Needed: one cover a year for the foot of a show robot's left leg. It hides the foot plate and its joint to the deck. Datum: the deck's surface and the middle of the leg, with x to the rear and y to the outer side.

- The foot plate is 100 mm long in x, 40 mm wide and 8 mm high, with a 40 × 25 mm post rising from its middle. Both are already joined when the cover goes on.
- One M4 standoff on the post ends at y = 57.5, at x = 10 and z = 30.
- The leg's side covers begin above it. Their lower edge runs from x = −68, z = 27 to x = 58, z = 53, and their outer faces lie at y = ±58.7. The new cover should continue them with a narrow, even gap.
- The other leg's cover begins at y = −81.
- It takes only knocks from shoes, indoors.

The post stands in the way from above, so the cover has to come on from the side. I make it a U of three walls, open toward the other leg: one outer wall and two end walls. The end walls stand 122 mm apart outside, which clears the 100 mm foot plate, and run across the leg's full 117 mm.

It is 1.2 mm 5052 sheet, laser cut, bent five times, the lips first, and powder coated black. The outer wall lies at y = 57.5 to 58.7, flush with the leg's side cover. Its top edge slopes from 26 mm in front to 51.5 mm at the back, a little over 1 mm below the cover above.

One 4.5 mm hole takes the screw into the standoff. A second screw isn't needed, because the lower edge rests on the deck and keeps the sleeve from turning.

Alone, the end walls are too weak for shoes: the front one is 26 mm high and stands free for 115 mm from its bend, so about 10 N on its free end bends it for good (26 × 1.2² / 6 = 6.2 mm³, at 193 MPa yield), and even a light knock of 50 N is five times that. The outer wall is held only at its screw, and its front end stands out 73 mm from the standoff's edge, so about 26 N there bends it too (41 × 1.2² / 6 = 9.8 mm³). Its back end stands out 42.5 mm and bends at about 46 N.

Stiffer end walls alone wouldn't do, because the knock would still reach the plain corner with 50 × 115 = 5750 N mm, and that takes 6.2 × 193 = 1200 N mm. So each wall has a lip, bent inward, that leans on the leg:

- The end walls have theirs along the top, tapering to the post and ending 1 mm from it. The back one falls 8 mm on its way, so that it passes under the leg's side covers when the cover comes on.
- The outer wall has its lip on the deck, ending 1 mm from the foot plate. Its top edge stays plain and keeps the even gap.

A knock springs a wall by that 1 mm before it leans. 50 N on the free end of an end wall then gives 50 × 47 = 2350 N mm beside the post. A lip 12 mm wide would already give the front wall 48 mm³ and let it take 9200 N mm, and there the lip is 45 mm wide. The corner is left with a pull of 2350 / 70 = 34 N along the outer wall, which the screw holds. The outer wall's front end now stands out only some 20 mm past its support, so 50 N gives 1000 N mm there, which even the plain wall takes.

CAD program (CadQuery, mm):

```python
"""Left ankle. Here y runs to the inner side, opposite to the brief's, so the outer wall lies at y = -58.7."""

import math
import cadquery as cq

SKIN = 1.2
CORNER = 2
CLEAR = {3: 3.4, 4: 4.5, 5: 5.5, 6: 6.6}
LEG_W = 115
ANKLE_FRONT = (-68, 27)
ANKLE_BACK = (58, 53)
ANKLE_STANDOFF = (10, 30)
POST = (40, 25)
LEG_PLATE = (100, 40, 8)
RELIEF = 4  # a lip's ends from a corner
LEAN_GAP = 1  # from the lips to the post and the foot plate
LIP_FALL = 8  # the back lip slopes down to the post, and so passes under the leg's side covers
BEND = 2 * SKIN  # outer radius of the bends


def bend(start, x, along, length, angle=90):
    """A bend about an axis from start, turning from the direction x."""

    def at(r, a):
        return r * math.cos(math.radians(a)), r * math.sin(math.radians(a))

    return (
        cq.Workplane(cq.Plane(origin=start, xDir=x, normal=along))
        .moveTo(SKIN, 0)
        .lineTo(BEND, 0)
        .threePointArc(at(BEND, angle / 2), at(BEND, angle))
        .lineTo(*at(SKIN, angle))
        .threePointArc(at(SKIN, angle / 2), (SKIN, 0))
        .close()
        .extrude(length)
    )


(x0, z0), (x1, z1), y = (ANKLE_FRONT[0] + 2, ANKLE_FRONT[1] - 1), (ANKLE_BACK[0] - 2, ANKLE_BACK[1] - 1.5), -(LEG_W / 2 + SKIN)
# When knocked, the end walls lean on the post with their lips, and the outer wall on the foot plate
end, reach, half, foot = abs(y) - RELIEF, POST[0] / 2 + LEAN_GAP, POST[1] / 2, -(LEG_PLATE[1] / 2 + LEAN_GAP)

# Outer wall, with the standoff's screw hole
rise = BEND * (z1 - z0) / (x1 - x0)
sleeve = (
    cq.Workplane("XZ", origin=(0, y, 0))
    .polyline([(x0 + BEND, BEND), (x1 - BEND, BEND), (x1 - BEND, z1 - rise), (x0 + BEND, z0 + rise)])
    .close()
    .moveTo(*ANKLE_STANDOFF)
    .circle(CLEAR[4] / 2)
    .extrude(-SKIN)
)

# Foot lip
foot_lip = (
    cq.Workplane("XY")
    .box(x1 - x0 - 2 * RELIEF, foot - y - BEND, SKIN, centered=False)
    .edges("|Z and >Y")
    .fillet(CORNER)
    .translate((x0 + RELIEF, y + BEND, 0))
)
sleeve = sleeve.union(foot_lip).union(
    bend((x0 + RELIEF, y + BEND, BEND), (0, -1, 0), (1, 0, 0), x1 - x0 - 2 * RELIEF)
)

# End walls with their post lips
for out, x, z, tip, fall in ((-1, x0, z0, -reach, 0), (1, x1, z1, reach, LIP_FALL)):
    run = math.hypot(x - tip, fall)
    angle = 90 + math.degrees(math.atan2(fall, abs(x - tip)))
    setback = BEND * math.tan(math.radians(angle / 2))
    top = z - setback
    width = end - (end - half) * setback / run  # half the lip's width at its bend

    wall = (
        cq.Workplane("XY")
        .box(SKIN, 2 * abs(y) - BEND, top, centered=False)
        .edges("|X and >Y and <Z")
        .fillet(CORNER)
        .translate((min(x, x - out * SKIN), y + BEND, 0))
    )
    corner = bend(
        (x - out * BEND, y + BEND, BEND),
        (-1, 0, 0) if out < 0 else (0, -1, 0),
        (0, 0, 1),
        top - BEND,
    )
    profile = (
        cq.Sketch()
        .polygon([(setback, -width), (run, -half), (run, half), (setback, width), (setback, -width)])
        .vertices(">X")
        .fillet(CORNER)
    )
    lip = (
        cq.Workplane(cq.Plane(origin=(x, 0, z), xDir=(tip - x, 0, -fall), normal=(-out * fall, 0, abs(x - tip))))
        .placeSketch(profile)
        .extrude(-SKIN)
    )
    lip_bend = bend((x - out * BEND, out * width, top), (out, 0, 0), (0, -out, 0), 2 * width, angle)
    sleeve = sleeve.union(corner).union(wall).union(lip_bend).union(lip)

result = sleeve
```
